The left roll-control surface of a model glider sits in a cut-out 332 mm long at the wing's trailing edge. At the hinge line the wing is about 10.5 mm thick; its trailing edge, 3 mm thick, lies 39 mm behind the hinge at the inner end and 35 mm at the outer. The hinge is a film 12 mm wide stuck on the upper skin across a 1 mm gap, with cloth strips on the flanks below. The wing's flank slopes 13° from the vertical, and the surface swings 20° each way. A control horn with a base of 18 x 13 mm goes underneath, 117 mm from the cut-out's inner end. It clamps to a backplate on top by two 4.6 mm bosses, set diagonally and the same way round on both wings. The air's moment in a 25 m/s dive is 0.04 N m. 6,000 a year.

The surface only has to carry on the wing's section, so it is moulded in bead foam. It stays solid: at about 0.08 litres it weighs some 12 g even in foam of 150 g a litre, and hollowing would save little.

It is 329.6 mm long, which leaves 1.2 mm at each end. The front flank slopes 13° like the wing's, so the groove opens 26° and the surface can swing 20° down before the flanks meet. A shallow seat in the upper skin takes its half of the film.

Foam would crush under a screwed horn. Flat seats above and below leave 6 mm of foam between horn and backplate, and two 5 mm holes let the bosses through, so that the screws clamp plastic on plastic. The lower seat runs out into the groove. As the horn's screws are diagonal and not mirrored, these seats are cut for the left side.

The part in CadQuery (millimetres):

```python
"""Left aileron, in the aircraft's frame: X aft from the spinner's tip, Y to the right wing, Z up from the ground.
The hinge line lies at X = 437, the cut-out's inner end at Y = -228."""

import math
import cadquery as cq

WING_Z = 88
WING = [(20, 298, 478, WING_Z, 20), (290, 304, 475, WING_Z, 19.2), (560, 310, 472, WING_Z, 18.4), (650, 317, 471, 92, 17),
        (720, 327, 470, 99, 15.5), (780, 343, 471, 109, 13.5), (830, 368, 476, 121, 11), (870, 406, 486, 134, 8.5),
        (890, 443, 494, 143, 7), (900, 480, 499, 148, 6)]
CAMBER = 0.27  # of the thickness
EDGE = 1.5  # half the thickness of a trailing edge: foam fills no thinner
HINGE_GAP, HINGE_BEVEL, END_GAP = 1, 13, 1.2
TAPE_W = 12
TAPE_SINK = 0.25
AILERON_X, AILERON_SPAN, AILERON_SLOPE = 437, (228, 560), 9.5
AILERON_HORN = (345, 3.6, 6)
HORN_BASE, HORN_BASE_X = (18, 13), 14
HORN_SCREWS = [(9, 3.6), (19, -3.6)]
BACKPLATE_BOSS_D = 4.6


def row_at(rows, x):
    """The row at x, on curves that pass through the given rows and never overshoot them."""
    steps = [b[0] - a[0] for a, b in zip(rows, rows[1:])]
    rates = [[(v - u) / h for u, v in zip(a, b)] for a, b, h in zip(rows, rows[1:], steps)]
    inner = ([2 * p * q / (p + q) if p * q > 0 else 0 for p, q in zip(a, b)] for a, b in zip(rates, rates[1:]))
    slopes = [rates[0], *inner, rates[-1]]
    k = min(max(sum(r[0] <= x for r in rows) - 1, 0), len(steps) - 1)
    t, h = (x - rows[k][0]) / steps[k], steps[k]
    return [(1 + 2 * t) * (1 - t) ** 2 * a + t * (1 - t) ** 2 * h * p + t * t * (3 - 2 * t) * b + t * t * (t - 1) * h * q
            for a, b, p, q in zip(rows[k], rows[k + 1], slopes[k], slopes[k + 1])]


def even_rows(rows, count):
    """Rows at even steps along the outline: a loft through uneven sections bulges."""
    fine = [row_at(rows, rows[0][0] + (rows[-1][0] - rows[0][0]) * k / 2000) for k in range(2001)]
    run = [0]
    for a, b in zip(fine, fine[1:]):
        run.append(run[-1] + math.hypot(b[0] - a[0], 1.5 * (b[1] - a[1])))
    return [fine[sum(r <= run[-1] * k / (count - 1) for r in run) - 1] for k in range(count - 1)] + [fine[-1]]


def foil_point(row, share, side):
    """The point on the upper (side 1) or lower (-1) skin: NACA four-digit, with a blunt trailing edge."""
    span, nose, tail, level, thick = row
    half = 5 * thick * (0.2969 * share**0.5 - 0.126 * share - 0.3516 * share**2 + 0.2843 * share**3 - 0.1036 * share**4)
    mean = CAMBER * thick * (1 - ((share - 0.4) / (0.4 if share < 0.4 else 0.6)) ** 2)
    return cq.Vector(nose + share * (tail - nose), span, level + mean + side * (half + EDGE * (share + share**5) / 2))


def skin_height(rows, x, y, side):
    row = row_at(rows, y)
    return foil_point(row, (x - row[1]) / (row[2] - row[1]), side).z


def foil_section(row):
    points = [foil_point(row, (k / 10) ** 2, 1 if k > 0 else -1) for k in range(-10, 11)]
    return cq.Wire.assembleEdges([cq.Edge.makeSpline(points, parameters=list(range(21))),
                                  cq.Edge.makeLine(points[-1], points[0])])


def wing_skin():
    return cq.Solid.makeLoft([foil_section(row) for row in even_rows(WING, 28)])


def aileron_hinge(side):
    inner, outer = (cq.Vector(AILERON_X, side * y, skin_height(WING, AILERON_X, y, 1) - TAPE_SINK) for y in AILERON_SPAN)
    origin = inner - (outer - inner) * (AILERON_SPAN[0] / (AILERON_SPAN[1] - AILERON_SPAN[0]))
    return cq.Location(cq.Plane(origin, cq.Vector(1, 0, 0), cq.Vector(side, 0, 0).cross(outer - inner)))


def behind_hinge(hinge, span):
    """All that lies aft of the moving flank of a hinge's V-groove."""
    lip, deep = HINGE_GAP / 2, 20
    ends = [span[0] + END_GAP, span[1] - END_GAP]
    flank = [(lip, 8), (lip, 0), (lip + deep * math.tan(math.radians(HINGE_BEVEL)), -deep)]
    plane = cq.Plane(hinge * cq.Location((0, ends[0], 0), (1, 0, 0), 90))
    return cq.Workplane(plane).polyline([*flank, (70, -deep), (70, 8)]).close().extrude(ends[0] - ends[1])


def tape_length(span):
    return span[1] - span[0] - 4 * END_GAP


def tape_seat(hinge, span, slope):
    plane = cq.Plane(hinge * cq.Location((0, sum(span) / 2, 0), (0, 1, 0), slope))
    return cq.Workplane(plane).rect(TAPE_W + 0.4, tape_length(span) + 0.4).extrude(3)


def horn_seats(hinge):
    """Flats for horn and backplate, and the holes for the backplate's bosses."""
    along, seat, grip = AILERON_HORN
    length, width = HORN_BASE[0] + 0.6, HORN_BASE[1] + 0.6
    ahead = 7  # the horn's is open to the groove
    horn_flat = (
        cq.Workplane("XY")
        .center(HORN_BASE_X - ahead / 2, 0)
        .rect(length + ahead, width)
        .extrude(5)
        .edges("|Z")
        .fillet(2)
    )
    backplate_flat = (
        cq.Workplane("XY", origin=(HORN_BASE_X, 0, -grip))
        .rect(length, width)
        .extrude(-5)
        .edges("|Z")
        .fillet(2)
    )
    bosses = cq.Workplane("XY").pushPoints(HORN_SCREWS).circle(BACKPLATE_BOSS_D / 2 + 0.2).extrude(-grip)
    seats = horn_flat.union(bosses).union(backplate_flat)
    return seats.val().moved(hinge * cq.Location((0, -along, -seat - grip), (1, 0, 0), 180))


def aileron_blank():
    hinge = aileron_hinge(1)
    return (
        cq.Workplane(obj=wing_skin())
        .intersect(behind_hinge(hinge, AILERON_SPAN))
        .cut(tape_seat(hinge, AILERON_SPAN, AILERON_SLOPE))
    )


def make_left_aileron():
    return aileron_blank().mirror("XZ").cut(horn_seats(aileron_hinge(-1)))


result = make_left_aileron()
```
